A toothed belt in a robot's forearm is tightened by sliding its motor, on a 6 mm thick plate, along a flat floor, and this part gives the fitter something to push that plate from with an M4 screw. It stands on the same floor, 11 mm from the plate's edge to its own middle, on two M4 threads 24 mm apart across the push. The belt pulls with about 100 N, its edge passes 18.5 mm above the floor, and one goes into each of 400 arms a year.

The job is a fixed nut for one jack screw, so a piece of bar is enough: 10 mm bright square C45, sawn 36 mm long, drilled, tapped and blackened. None of its outer faces needs milling.

The jack screw's thread runs through the middle, 4 mm above the floor. There it meets the 6 mm plate squarely on its edge and does not ride over it. The full 10 mm width gives the M4 thread ten millimetres of hold, far more than 100 N asks.

The two holding screws pass straight down, 12 mm to each side of the jack screw, so the holes do not cross. At about 4 kN each they resist 2 × 4,000 × 0.15 = 1,200 N by friction, and the block needs no dowel. With the screws' 4 mm heads on top it stands 14 mm high, 4.5 mm below the belt.

The part in build123d (millimetres):

```python
"""Tension block."""

import math
from collections import namedtuple
from build123d import *

V = Vector
X, Y, Z, ORIGIN = V(1, 0, 0), V(0, 1, 0), V(0, 0, 1), V(0, 0, 0)
ADD = Mode.ADD
CUT = Mode.SUBTRACT
Holes = namedtuple("Holes", "name spots way d depth kind", defaults=("drill",))
Groove = namedtuple("Groove", "name at way bore cord")


def facing(at, way):
    """The work plane at a point, looking along a direction."""
    across = Y if abs(way.X) > 0.5 else X
    return Plane(at, x_dir=across - way * across.dot(way), z_dir=way)


def spots(at, way, points):
    return [facing(at, way).from_local_coords(p) for p in points]


PITCH = {3: 0.5, 4: 0.7, 5: 0.8, 6: 1, 8: 1.25, 10: 1.5, 12: 1.75}
CLEAR = {3: 3.4, 4: 4.5, 5: 5.5, 6: 6.6, 8: 9, 10: 11, 12: 13.5}
GROOVES = {1: (0.75, 1.3), 1.5: (1.1, 2), 2: (1.5, 2.65)}  # an O-ring's cord: its groove's depth and width
JACK_BLOCK = (10, 36, 10)
JACK_BOLTS = [(0, 12), (0, -12)]
JACK_HEIGHT = 4


def through(points, z, size, thick, way=Z):
    return Holes("screw holes", spots(Z * z, Z, points), way, CLEAR[size], thick + 0.5)


JACK_CUTS = [through(JACK_BOLTS, JACK_BLOCK[2], 4, JACK_BLOCK[2]), Holes("jack screw", [V(-JACK_BLOCK[0] / 2, 0, JACK_HEIGHT)], -X, 4, JACK_BLOCK[0] + 2, "tap")]


def outline(size):
    """A circle, or a rectangle (width, height, corner radius)."""
    with BuildSketch() as sketch:
        if not isinstance(size, tuple):
            Circle(size / 2)
        elif not size[2]:
            Rectangle(*size[:2])
        elif size[2] >= min(size[:2]) / 2:
            SlotOverall(max(size[:2]), min(size[:2]), rotation=90 * (size[1] > size[0]))
        else:
            RectangleRounded(*size)
    return sketch.sketch.face()


def pad(at, way, shape, height, mode=ADD, draft=0):
    """Extrudes a face or an outline from a work plane."""
    face = shape if isinstance(shape, Face) else outline(shape)
    if draft and not isinstance(shape, (Face, tuple)):
        return spin([(0, 0), (shape, 0), (shape - 2 * height * math.tan(math.radians(draft)), height), (0, height)], at, way, mode)
    return extrude(facing(at, way) * face, height, dir=way, taper=draft, mode=mode)


def spin(profile, at=ORIGIN, way=Z, mode=ADD):
    """Revolves a section of (diameter, height) points."""
    plane = facing(at, way)
    return revolve(Face(Wire.make_polygon([plane.from_local_coords((d / 2, 0, z)) for d, z in chamfered(profile)])), Axis(at, way), mode=mode)


def chamfered(profile):
    """A section's points, with a chamfer at each corner that has a third size."""
    out = []
    for k, (d, z, *size) in enumerate(profile):
        for e, w, *_ in (profile[k - 1], profile[(k + 1) % len(profile)]) if size else ():
            share = size[0] / math.hypot((e - d) / 2, w - z)
            out.append((d + (e - d) * share, z + (w - z) * share))
        out += [] if size else [(d, z)]
    return out


def ring(bore, d, z0, z1):
    return [(bore, z0), (d, z0), (d, z1), (bore, z1)]


def pilot_drill(holes):
    """Diameter and depth of the drill that goes ahead of a tap or reamer."""
    pitch = PITCH.get(holes.d, 1.5)
    return {"drill": (holes.d, holes.depth), "ream": (holes.d - 0.1, holes.depth + 1), "tap": (holes.d - pitch, holes.depth + 2 * pitch)}[holes.kind]


def machine(cuts):
    """Cuts a list of seats, grooves and holes into the piece."""
    seats, holes = [], []
    for cut in cuts:
        if isinstance(cut, Holes):
            d, depth = pilot_drill(cut)
            hole = spin([(0, 0), (cut.d, 0), *([(cut.d, -cut.depth), (d, -cut.depth), (d, -depth)] if cut.kind == "tap" else [(cut.d, -depth)]), (0, -depth)], mode=Mode.PRIVATE)
            holes += [facing(p, cut.way) * hole for p in cut.spots]
        elif isinstance(cut, Groove):
            (depth, width), middle = GROOVES[cut.cord], cut.bore + cut.cord
            seats.append(spin(ring(middle - width, middle + width, -depth, 0), cut.at, cut.way, Mode.PRIVATE))
        elif cut.lead:
            seats.append(spin([(0, 0), (cut.size, 0), (cut.size, cut.depth - cut.lead), (cut.size + 2 * cut.lead, cut.depth), (0, cut.depth)], cut.at, cut.way, Mode.PRIVATE))
        else:
            seats.append(pad(cut.at, cut.way, Rot(0, 0, cut.turn) * outline(cut.size), cut.depth, Mode.PRIVATE))
    for tools in filter(None, (seats, holes)):
        add(tools, mode=CUT)


size = JACK_BLOCK
cuts = JACK_CUTS

with BuildPart() as piece:
    Box(*size, align=(Align.CENTER, Align.CENTER, Align.MIN))
    machine(cuts)

result = piece.part
```
